Two of these, one on each side, carry the linkage loads inside the middle segment of a robot hand's thumb; 1,000 are needed a year. From the segment's main joint, with x and z in the plane of bending, each takes 3 mm pivots at (0, 0), (1, −7) and (20.2, 10.2) and shares a 2 mm crank pin at (2.2, −11.55), which must sit tight and tie the pair together. A drive pushes that pin with up to 100 N. The space for each, between the joint's fork and the segment's wall, is 1.15 mm wide at its narrowest, and the pivots are slid in from outside during assembly.

With 1.15 mm of width, only a thin, hard sheet will do. I take 1 mm hard 301 strip and cut the outline from it, so the shape costs no die.

The crank pin's hole is reamed to 1.98 mm, which grips the 2 mm pin by 0.02 mm. Each plate takes half the push: 50 N on 2 × 1 mm is 25 MPa. The three pivot holes are reamed to 3 mm and have a lead-in on one face, the one the pivots come from.

The outline is a belt round the holes. It leaves 1.2 mm of steel round the crank pin and 1.4 mm or more round the pivots. The arm to the far pivot tapers from 7.2 to 3.8 mm, as the bending moment falls toward that end.

The model, in build123d:

```python
"""Thumb plate."""

import math
from functools import cache
from build123d import *

PIVOT_D, PIN_D = 3, 2
PRESS = 0.02
LEAD_IN = 0.3
PLATE_T = 1
THUMB_LINK_PIN = (1, -7)
THUMB_CRANK = (2.2, -11.55)
TIP_JOINT = (20.2, 10.2)


def lobes(*eyes):
    """The face inside a belt that runs anticlockwise round circles (x, y, radius)."""
    runs, edges = [], []
    for a, b in zip(eyes, eyes[1:] + eyes[:1]):
        angle = math.atan2(b[1] - a[1], b[0] - a[0]) - math.acos((a[2] - b[2]) / math.dist(a[:2], b[:2]))
        runs.append(angle)
    rim = lambda eye, angle: Vector(eye[0] + eye[2] * math.cos(angle), eye[1] + eye[2] * math.sin(angle))
    for k, eye in enumerate(eyes):
        sweep = (runs[k] - runs[k - 1]) % math.tau
        edges.append(Edge.make_three_point_arc(rim(eye, runs[k - 1]), rim(eye, runs[k - 1] + sweep / 2), rim(eye, runs[k])))
        edges.append(Edge.make_line(rim(eye, runs[k]), rim(eyes[(k + 1) % len(eyes)], runs[k])))
    return Face(Wire(edges))


def peg(at, way, d, long, draft=0.0):
    """A round boss or core pin from a point along a direction, narrowing by its draft."""
    plane = Plane(at, z_dir=way)
    return Solid.make_cone(d / 2, d / 2 - long * math.tan(math.radians(draft)), long, plane) if draft else Solid.make_cylinder(d / 2, long, plane)


def reamed(at, way, d, long):
    """A bore from a point along a direction, with a lead-in at both ends."""
    ends = ((Vector(at), Vector(way)), (Vector(at) + Vector(way) * long, -Vector(way)))
    return [peg(at, way, d, long), *(peg(end, inward, d + 2 * LEAD_IN, LEAD_IN + 0.1, 45) for end, inward in ends)]


def plate_holes(pivots, crank):
    """A side plate's holes: the pivots', with a lead-in on the side that they come from, and the one that the crank pin is pressed into."""
    face, down = PLATE_T / 2, (0, 0, -1)
    return [peg((*crank, face), down, PIN_D - PRESS, PLATE_T), *(tool for p in pivots for tool in reamed((*p, face), down, PIVOT_D, PLATE_T)[:2])]


@cache
def make_thumb_plate():
    """One of the two steel sides inside the thumb's middle segment. It is drawn flat: its y is the segment's z, and its z runs through the sheet"""
    with BuildPart() as plate:
        with BuildSketch():
            add(lobes((0, 0, 3.1), (*THUMB_LINK_PIN, 3)))
            add(lobes((*THUMB_LINK_PIN, 2.8), (*THUMB_CRANK, 2.2)))
            add(lobes((0.6, -2.4, 3.6), (*TIP_JOINT, 1.9)))
            with Locations(TIP_JOINT):
                Circle(2.9)
        extrude(amount=PLATE_T / 2, both=True)
        add(plate_holes([(0, 0), THUMB_LINK_PIN, TIP_JOINT], THUMB_CRANK), mode=Mode.SUBTRACT)
    return plate.part


result = make_thumb_plate()
```
